Grippers are bolted to the end of a palletizing robot. This part is the face they meet.

- Below: ISO 9409-1-50-4-M6, that is a 31.5 mm pilot recess, four M6 threads on a 50 mm circle, and a 6 mm dowel hole on the same circle.
- Above: a reducer's output, with a 20 mm centring bore, eight M4 threads 10 deep on a 42 mm circle, and a 4 mm pin hole at radius 21, opposite the tool's dowel.
- The tool face must lie 12 mm below that output.
- Loads: 320 N down, 220 N sideways, 56 N m peak about the axis.
- The fitter needs a mark to set the axis to zero.
- Grippers are changed often. 300 a year.

Two bolt patterns lie almost on top of each other, on 42 and 50 mm circles, and the part is only 12 mm thick. I turn it from C45: gripper screws go in and out often, and steel threads 12 mm deep stand that.

The eight M4 holes start at 22.5°, so each M6 thread and the tool's dowel fall midway between two of them. About 2.8 mm of metal remains between thread and counterbore. The M4 heads sink 4.5 mm, clear of the tool.

At 4 kN each, the eight screws hold 8 × 4000 × 0.15 × 0.021 = 101 N m by friction, against 56. That torque takes 2670 N of their 4800 N of grip, and the sideways load 220 N more. The 4 mm pin only sets the angle.

A spigot of 19.98 mm, 3 high, centres the flange on the reducer. The outside is 69 mm and not the standard's 63, so grippers can centre only in the recess. A 0.5 mm deep tick across the edge is the zero mark.

CAD program (build123d, mm):

```python
"""Tool flange. The tool face lies on z = 0 and looks down; the reducer's output lies on z = 12."""

import math
from typing import NamedTuple
from build123d import *

def polar(radius, angle, about=(0, 0)):
    return (about[0] + radius * math.cos(math.radians(angle)), about[1] + radius * math.sin(math.radians(angle)))


def ring(circle, count, start=0, about=(0, 0)):
    return [polar(circle / 2, start + 360 * k / count, about) for k in range(count)]


WRIST_DROP = 82  # from the wrist's pivot down to the tool face
LEAD = 0.5
PLAY = 0.02
DRILL_POINT = 140
REAM_STOCK, REAM_ROOM = 0.25, 1  # the drill is so much smaller than the reamer, and goes so much deeper
PITCH = {3: 0.5, 4: 0.7, 5: 0.8, 6: 1, 8: 1.25, 10: 1.5, 12: 1.75, 14: 2, 16: 2}
CLEAR = {3: 3.4, 4: 4.5, 5: 5.5, 6: 6.6, 8: 9, 10: 11, 14: 15.5}
COUNTERBORE = {4: 8, 5: 9.5, 6: 11}
GROOVE_DEPTH = 1.55
SEAL_LEAD = (1.15, 2)  # 30 degrees, wide and deep, wherever an O-ring enters a bore
J4_OUTPUT_Z = -70  # the reducer's output, from the wrist's pivot
J4_OUTPUT_HOLES = ring(42, 8, 22.5)
J4_OUTPUT_BORE = 20
J4_DOWEL = 4
J4_DOWEL_AT = (-21, 0)
J4_TICK = 0.5  # the depth of the zero mark, on the +Y side
TOOL_FLANGE, TOOL_CIRCLE, TOOL_PILOT, TOOL_DOWEL = 69, 50, 31.5, 6  # ISO 9409-1-50-4-M6
WAYS = {"+X": (1, 0, 0), "-X": (-1, 0, 0), "+Y": (0, 1, 0), "-Y": (0, -1, 0), "+Z": (0, 0, 1), "-Z": (0, 0, -1)}


class Cut(NamedTuple):
    """A machined feature. It opens toward way; its mouth lies at level on that axis, at the points given on the other two."""

    kind: str  # face, pad, bore, seat, lead, seal_seat, honed_seat, seal_lead, groove, drill, counterbore, ream, tap, sink or tick
    name: str
    way: str
    level: float
    points: list
    size: object  # a diameter; a pad's width and height
    depth: float = 0
    over: float = 0  # metal that stands above the mouth
    cored: float = 0  # the opening that is there already
    through: bool = False
    pitch: float = 0
    turn: float = 0  # all this is turned about Y, from +x toward +z,
    about: tuple = (0, 0)  # and its origin then set at this x and z


LEADS = {"seat": (LEAD, LEAD), "lead": (LEAD, LEAD), "seal_seat": SEAL_LEAD, "honed_seat": SEAL_LEAD, "seal_lead": SEAL_LEAD}


def spot(way, level, point):
    a, b = point
    return {"X": (level, a, b), "Y": (a, level, b), "Z": (a, b, level)}[way[1]]


def places(way, level, points):
    """A location at each point, its z along way."""
    return [Location(Plane(spot(way, level, p), x_dir=(0, 1, 0) if way[1] == "X" else (1, 0, 0), z_dir=WAYS[way])) for p in points]


def mouths(cut):
    return [Pos(cut.about[0], 0, cut.about[1]) * Rot(0, -cut.turn, 0) * place for place in places(cut.way, cut.level, cut.points)]


def core_hole(cut):
    """A tapped hole's pitch, tap drill and drilled depth."""
    pitch = cut.pitch or PITCH[cut.size]
    return pitch, round((cut.size - pitch) * 10 + 0.01) / 10, cut.depth + (0 if cut.through else 3 * pitch)


def drill_point(d):
    return d / 2 / math.tan(math.radians(DRILL_POINT / 2))


def turned(*outline):
    """The solid that an outline of (radius, z) sweeps about Z."""
    with BuildPart(mode=Mode.PRIVATE) as solid:
        revolve(Plane.XZ * outline_of(*outline), Axis.Z)
    return solid.part


def cutter(cut):
    """What one such feature takes away, with its mouth on z = 0."""
    top = cut.over + 0.01
    if cut.kind == "pad":
        with BuildPart(mode=Mode.PRIVATE) as pad:
            with BuildSketch(Plane.XY.offset(-cut.depth)):
                RectangleRounded(*cut.size, 5)
            extrude(amount=cut.depth + top)
        return pad.part
    r, end = cut.size / 2, -cut.depth
    if cut.kind == "tick":  # a V along the piece's Z, as long as its size
        return Box(cut.depth * math.sqrt(2), cut.size, cut.depth * math.sqrt(2), rotation=(0, 45, 0), mode=Mode.PRIVATE)
    if cut.kind == "tap":
        _, drill, deep = core_hole(cut)
        below = [(0, end)] if cut.through else [(drill / 2, end), (drill / 2, -deep), (0, -deep - drill_point(drill))]
        return turned((0, top), (r, top), (r, end), *below)
    if cut.kind == "sink":
        return turned((0, top), (r, top), (r, 0), (0, -r))
    if cut.kind in LEADS:
        wide, deep = LEADS[cut.kind]
        return turned((0, top), (r + wide, top), (r + wide, 0), (r, -deep), (r, min(end, -deep - LEAD)), (0, min(end, -deep - LEAD)))
    if cut.kind == "ream" and not cut.through:
        drill = round(cut.size) - REAM_STOCK
        return turned((0, top), (r, top), (r, end), (drill / 2, end), (drill / 2, end - REAM_ROOM), (0, end - REAM_ROOM - drill_point(drill)))
    pointed = cut.kind == "drill" and not cut.through
    return turned((0, top), (r, top), (r, end), (0, end - pointed * drill_point(cut.size)))


def machine(cuts):
    """Cuts the features into the part that is being built."""
    for cut in cuts:
        tool = cutter(cut)
        with Locations(*mouths(cut)):
            add(tool, mode=Mode.SUBTRACT)


def outline_of(*points):
    """A polygon; a third number rounds that corner."""
    with BuildSketch(mode=Mode.PRIVATE) as sketch:
        Polygon(*[corner[:2] for corner in points], align=None)
        for *corner, radius in [corner for corner in points if len(corner) == 3]:
            fillet(sketch.vertices().sort_by_distance(tuple(corner))[0], radius)
    return sketch.sketch


class Round(NamedTuple):
    """A turned piece about Z: its steps outside and inside, each (diameter, where it ends), upward from start; grooves are (start, width, root diameter)."""

    start: float
    outside: list
    inside: list = []
    grooves: list = []
    noses: dict = {}  # the outside edges at these heights have a longer lead-in, (wide, long)


def contour(start, steps, way=1, noses={}):
    """(radius, z) upward along the steps, with a lead-in on every edge that stands out; way is -1 in a bore."""
    points, sizes = [], [None] + [d for d, _ in steps] + [None]
    for k, (d, end) in enumerate(steps):
        low, high = (d > 0 and (other is None or way * (d - other) >= 4 * LEAD) for other in (sizes[k], sizes[k + 2]))
        first, last = (noses.get(z, (LEAD, LEAD)) for z in (start, end))
        points += [(d / 2 - way * first[0], start), (d / 2, start + first[1])] if low else [(d / 2, start)]
        points += [(d / 2, end - last[1]), (d / 2 - way * last[0], end)] if high else [(d / 2, end)]
        start = end
    return points


def revolved(piece):
    inside = contour(piece.start, piece.inside or [(0, piece.outside[-1][1])], -1)
    with BuildPart(mode=Mode.PRIVATE) as solid:
        with BuildSketch(Plane.XZ):
            Polygon(*contour(piece.start, piece.outside, 1, piece.noses), *inside[::-1], align=None)
            for start, width, root in piece.grooves:
                with Locations((root / 2, start)):
                    Rectangle(GROOVE_DEPTH + 1, width, align=Align.MIN, mode=Mode.SUBTRACT)
        revolve(axis=Axis.Z)
    return solid.part


def sunk_screws(name, way, level, points, size, thick, sunk):
    """Clearance holes through thick, counterbored for cap screws."""
    return [Cut("drill", name, way, level, points, CLEAR[size], thick, through=True), Cut("counterbore", name + ", heads", way, level, points, COUNTERBORE[size], sunk)]


FLANGE_THICK = WRIST_DROP + J4_OUTPUT_Z
FLANGE_PROFILE = Round(0, [(TOOL_FLANGE, FLANGE_THICK), (J4_OUTPUT_BORE - PLAY, FLANGE_THICK + 3)], [(TOOL_PILOT, 6), (0, FLANGE_THICK + 3)])
FLANGE_CUTS = [
    *sunk_screws("flange screws", "-Z", 0, J4_OUTPUT_HOLES, 4, FLANGE_THICK, 4.5),
    Cut("ream", "tool dowel", "-Z", 0, [(TOOL_CIRCLE / 2, 0)], TOOL_DOWEL, FLANGE_THICK, through=True),
    Cut("tap", "tool screws", "-Z", 0, ring(TOOL_CIRCLE, 4, 45), 6, FLANGE_THICK, through=True),
    Cut("ream", "reducer dowel", "-Z", 0, [J4_DOWEL_AT], J4_DOWEL - PLAY, FLANGE_THICK, through=True),
    Cut("tick", "zero mark", "+Y", TOOL_FLANGE / 2, [(0, FLANGE_THICK / 2)], FLANGE_THICK + 2, J4_TICK),
]
profile = FLANGE_PROFILE
cuts = FLANGE_CUTS

with BuildPart() as piece:
    add(revolved(profile))
    machine(cuts)

result = piece.part
```
